This is the last intermediate shaft in a prosthetic wrist's gear train. It drives the output wheel: module 0.5, 41 teeth, profile shift −0.3, centre distance 13.25 mm.

Measured from the drum's inner wall:
- front bush, 3 mm bore, barrel from −3 to 0, flange face at 0.4 mm
- output wheel from 0.5 to 5 mm
- driven wheel, 4 mm bore (H5), 3 mm wide, starting at 5.5 mm; it has to be fixed to this shaft
- rear bush, 2 mm bore, flange face at 13.6, barrel to 16 mm; free space begins at 16.5

With 5 N m held at the hand, the output wheel pushes with 519 N and the shaft carries 1.46 N m; together with the driven wheel's tooth force, up to 430 N reaches the front bush. A clutch slips at no more than 7 N m at the hand, which is 2.05 N m here. Grease lubricated; 40 a year.

Twelve teeth are cut directly on the shaft, because a separate pinion of this size would have little metal round its bore. Without profile shift twelve teeth would be undercut; +0.3 avoids that and matches the wheel's −0.3. The shaft is turned from 42CrMo4, hobbed, hardened and ground.

The front bush takes up to 430 N. That is 430 / (2.96 × 3) = 48 MPa in the bush, and 430 × 2 / 2.55 = 337 MPa of bending where the journal meets the pinion.

The driven wheel goes on a 4.025 mm seat and stops against the pinion's end. At the loosest, 0.015 mm of interference gives about 350 MPa of pressure, which with a friction of 0.1 holds 2.6 N m, above the clutch's 2.05. The seat lies below the 5.05 mm tooth root, so the hob runs out freely. Journals have 0.04 mm of play, and the shoulders leave 0.2 mm of end play.

The part in FreeCAD (millimetres):

```python
"""Slow shaft. z runs inward from the wrist's face; the drum's inner wall, from which the brief measures, is at z = 20."""

import math
import FreeCAD as App
import Part
from FreeCAD import Vector

SLIP = 0.1
ROOM_Z = 20
PLATE_Z = 34
FLOOR_Z = 36.5
BUSH_D = 3.5
BUSH_L = 2
BUSH_FLANGE_T = 0.4
JOURNAL = 2
RUNNING = 0.04
PRESS = 0.02
HEAVY_BUSH_D, HEAVY_BUSH_L, HEAVY_JOURNAL = 4, 3, 3
PINION_TEETH, SHIFT, BACKLASH = 12, 0.3, 0.03
STAGES = [(0.5, 41, 20.5, 4.5), (0.4, 36, 25.5, 3), (0.3, 48, 28.9, 2), (0.3, 48, 31.3, 2)]  # from the output back: module, wheel's teeth, z, face
SHAFT_SEATS = [(4, 3.5), (3, 2.7), (3, 2.7)]  # wheel's bore and neck of each pinion shaft
WHEEL_PRESS = (0.025, 0.02, 0.02)  # on each pinion shaft: at its loosest a wheel still holds until the clutch slips
FIRM_PRESS = 0.03
FRONT_BUSHES = [(HEAVY_BUSH_D, HEAVY_BUSH_L, HEAVY_JOURNAL, PRESS), *2 * [(BUSH_D, BUSH_L, JOURNAL, FIRM_PRESS)]]
SHOULDER_Z, REAR_SHOULDER_Z = ROOM_Z + BUSH_FLANGE_T + SLIP, PLATE_Z - BUSH_FLANGE_T - SLIP


def stepped(start, *steps, edge=0.2):
    """The (r, z) contour of a turned face from steps of (diameter, z at its end). Outer corners are chamfered; a low step is a taper."""
    points = []
    for k, (d, end) in enumerate(steps):
        for j, z, inward in ((k - 1, start, 1), (k + 1, end, -1)):
            rise = (d - steps[j][0]) / 2 if 0 <= j < len(steps) else d
            cut = min(edge, 0.4 * rise)
            if cut <= 0 or rise < 0.25:
                points.append((d / 2, z + 0.3 * inward * (cut > 0)))
            else:
                points += [(d / 2 - cut, z), (d / 2, z + cut * inward)][::inward]
        start = end
    return points


def half_section(outside):
    points = [(0, outside[0][1]), *outside, (0, outside[-1][1]), (0, outside[0][1])]
    return Part.Face(Part.makePolygon([Vector(r, 0, z) for r, z in points]))


def gear_outline(module, teeth, shift=0.0, z=0.0):
    """Involute teeth of 20 degrees, the first on +x."""
    pitch, alpha = module * teeth / 2, math.radians(20)
    base, tip, root = pitch * math.cos(alpha), pitch + module * (1 + shift), pitch - module * (1.25 - shift)

    def involute(r):
        a = math.acos(min(base / r, 1))
        return math.tan(a) - a

    def half(r):
        return (module * (math.pi / 2 + 2 * shift * math.tan(alpha)) - BACKLASH) / 2 / pitch + involute(pitch) - involute(r)

    def point(r, k, side):
        a = 2 * math.pi * k / teeth + side * half(r)
        return Vector(r * math.cos(a), r * math.sin(a), z)

    def flank(k, side):
        curve = Part.BSplineCurve()
        curve.interpolate([point(r, k, side) for r in radii])
        return curve.toShape()

    low = max(base, root)
    radii, edges = [low + (tip - low) * f for f in (0, 0.15, 0.4, 0.7, 1)], []
    for k in range(teeth):
        if low > root:
            edges.append(Part.makeLine(point(root, k, -1), point(low, k, -1)))
        edges += [flank(k, -1), Part.makeLine(point(tip, k, -1), point(tip, k, 1)), flank(k, 1)]
        if low > root:
            edges.append(Part.makeLine(point(low, k, 1), point(root, k, 1)))
        edges.append(Part.makeLine(point(root, k, 1), point(root, k + 1, -1)))
    return Part.Face(Part.Wire(edges))


def shaft_contour(k, pinion_d):
    """Pinion shaft k: journal, neck, pinion, wheel seat, neck, journal."""
    (_, _, z, _), (_, _, wheel_z, wheel_face), (seat, neck) = STAGES[k], STAGES[k + 1], SHAFT_SEATS[k]
    _, length, journal, _ = FRONT_BUSHES[k]
    steps = [(journal - RUNNING, SHOULDER_Z), (neck, z), (pinion_d, wheel_z), (seat + WHEEL_PRESS[k], wheel_z + wheel_face),
             (neck, REAR_SHOULDER_Z), (JOURNAL - RUNNING, FLOOR_Z)]
    steps = [steps[0], *(b for a, b in zip(steps, steps[1:]) if b[1] - a[1] > 0.01)]
    ends, shoulders = (stepped(ROOM_Z - length, *steps, edge=edge) for edge in (0.3, 0.1))
    return [*ends[:2], *shoulders[2:-2], *ends[-2:]]


k = 0

module, _, z, _ = STAGES[k]
shaft = half_section(shaft_contour(k, SHAFT_SEATS[k][1])).revolve(Vector(0, 0, 0), Vector(0, 0, 1), 360)
pinion = gear_outline(module, PINION_TEETH, SHIFT, z).extrude(Vector(0, 0, STAGES[k + 1][2] - z))

result = shaft.fuse(pinion).removeSplitter()
Part.show(result)
```
